Eight small cameras low in a drone's hull must keep their aim relative to each other and to the airframe; 5,000 sets a year. From the hull's datum, x forward: the flat floor inside is free from x -60.8 to 86.8 and y ±39.7, and a 0.7 mm radius leads from it up to the walls; four 4.6 mm airframe legs press down at (-44 and 76, ±35.2), with M2 screws from below; six cameras stand on two-hole feet for M1.6 screws, 11 mm apart, centred at (83.5, ±20) looking forward and at (-32 and 28, ±36.3) looking sideways; two with 7 mm threaded barrels look down at (-54, 0) and (81, 0). Pillars and battery rails fill x -48 to 75.5 within y ±32, and y ±34 from x 5 to 19. Every gram counts.

The hull's plastic floor would creep and take the cameras with it. One flat metal frame for all eight, clamped by the airframe's legs, keeps them in line.

Aluminium 5052 is light, and 2 mm gives an M1.6 thread more than five turns, so no nuts are needed. The outline and larger holes are laser cut, the threads are made afterwards, and the piece is tumbled.

The frame measures 146 x 78 mm and clears the hull's walls. Its window spans x -48.5 to 76 and y ±32.5, round the pillars and rails. Two notches widen it to ±34.5 between x 2 and 21. That leaves side bars of 6.5 mm, or 4.5 mm at the notches, and end bars of 10 mm at the front and 11.5 mm at the rear, which hold the 7.1 mm holes for the barrels. Its holes under the legs are 2.4 mm across, so their screws clamp the frame without locating it.

The outline ends at y ±39 and, at the front, at x 86, to keep off the radius round the floor. Long edges at y ±40 would reach 0.3 mm onto it, which would hold them up by 0.07 mm, and a front edge at x 87 would just touch it. The screws have 0.2 mm of play each way in the frame's holes and as much in the hull's, so the frame can lie 0.4 mm aside. It has 0.7 mm of room at the sides and 0.8 mm at the ends, which leaves at least 0.3 mm for the tolerances of cutting and moulding.

The part in CadQuery (millimetres):

```python
"""Vision carrier."""

import math
import cadquery as cq

SKIN = 1.5
HULL = (-64.5, 90.5, 43)
HULL_R = 11
HULL_LOW = 7
HULL_HIGH = 64
HULL_DRAFT = 1.5
HULL_KNEE = 51
HULL_FLARE = 12
EYE_GAP = 0.5
SIDE_EYES, CHIN_EYE, BELLY_EYES = (-32, 28), 20, (-54, 81)
VISION = (5, 7.5, 7.5)
VISION_AXIS = 4
VISION_LENS = 1.2
VISION_SCREW = 5.5
BARREL_D = 7
CARRIER, CARRIER_WINDOW, CARRIER_T = (-60, 86, 39), (-48.5, 76, 32.5), 2  # x from, to, half width; the outline keeps off the radius round the hull's floor
TINY_CLEAR = 2.4
LEGS = (-44, 76)
LEG_Y = 35.2
PACK_GUIDE = (5, 11, 19)


def sin(degrees):
    return math.sin(math.radians(degrees))


def cos(degrees):
    return math.cos(math.radians(degrees))


def tan(degrees):
    return math.tan(math.radians(degrees))


def oblong(a0, a1, b0, b1, r):
    """A plate of the carrier's thickness with rounded corners."""
    return (
        cq.Workplane("XY")
        .box(a1 - a0, b1 - b0, CARRIER_T, centered=False)
        .edges("|Z")
        .fillet(r)
        .translate((a0, b0, 0))
    )


PROW = cq.Plane((HULL[1], 0, HULL_HIGH), (0, 1, 0), (cos(HULL_DRAFT), 0, -sin(HULL_DRAFT)))  # the hull's front face; z points out
LEG_SPOTS = [(x, y) for x in LEGS for y in (-LEG_Y, LEG_Y)]
HULL_FLOOR = HULL_LOW + SKIN
CARRIER_TOP = HULL_FLOOR + CARRIER_T
EYE_Z = CARRIER_TOP + VISION_AXIS


def hull_side(z):
    return HULL[2] + (z - HULL_KNEE) * tan(HULL_FLARE if z > HULL_KNEE else HULL_DRAFT)


def chin_eyes():
    """The places of the windows, on the inside of their wall."""
    return [PROW.toWorldCoords((y, EYE_Z - HULL_HIGH, -SKIN)) for y in (-CHIN_EYE, CHIN_EYE)]


def camera_feet():
    """Where six cameras stand on the carrier; x runs along the line of sight."""
    back = VISION[0] / 2 + VISION_LENS + EYE_GAP
    low = [cq.Location((eye.x - back, eye.y, CARRIER_TOP)) for eye in chin_eyes()]
    low += [
        cq.Location((x, way * (hull_side(EYE_Z) - SKIN - back), CARRIER_TOP), (0, 0, way * 90))
        for way in (-1, 1)
        for x in SIDE_EYES
    ]
    return low


CARRIER_SCREWS = [
    (foot * cq.Location((0, y, 0))).toTuple()[0][:2]
    for foot in camera_feet()
    for y in (-VISION_SCREW, VISION_SCREW)
]


def make_carrier_blank():
    """A frame on the hull's floor, clamped under the airframe's legs: it keeps the eight low cameras in line with each other and with the airframe. x and y are the hull's; z = 0 is the frame's underside."""
    return (
        oblong(*CARRIER[:2], -CARRIER[2], CARRIER[2], HULL_R - 2)
        .cut(oblong(*CARRIER_WINDOW[:2], -CARRIER_WINDOW[2], CARRIER_WINDOW[2], 2))
        .cut(oblong(PACK_GUIDE[0] - 3, PACK_GUIDE[2] + 2, -CARRIER_WINDOW[2] - 2, CARRIER_WINDOW[2] + 2, 1))
        .faces(">Z")
        .workplane(origin=(0, 0, CARRIER_T))
        .pushPoints(LEG_SPOTS)
        .hole(TINY_CLEAR)
        .pushPoints([(x, 0) for x in BELLY_EYES])
        .hole(BARREL_D + 0.1)
    )


def make_vision_carrier():
    return (
        make_carrier_blank()
        .faces(">Z")
        .workplane(origin=(0, 0, CARRIER_T))
        .pushPoints(CARRIER_SCREWS)
        .hole(2 * 0.8)
    )


result = make_vision_carrier()
```
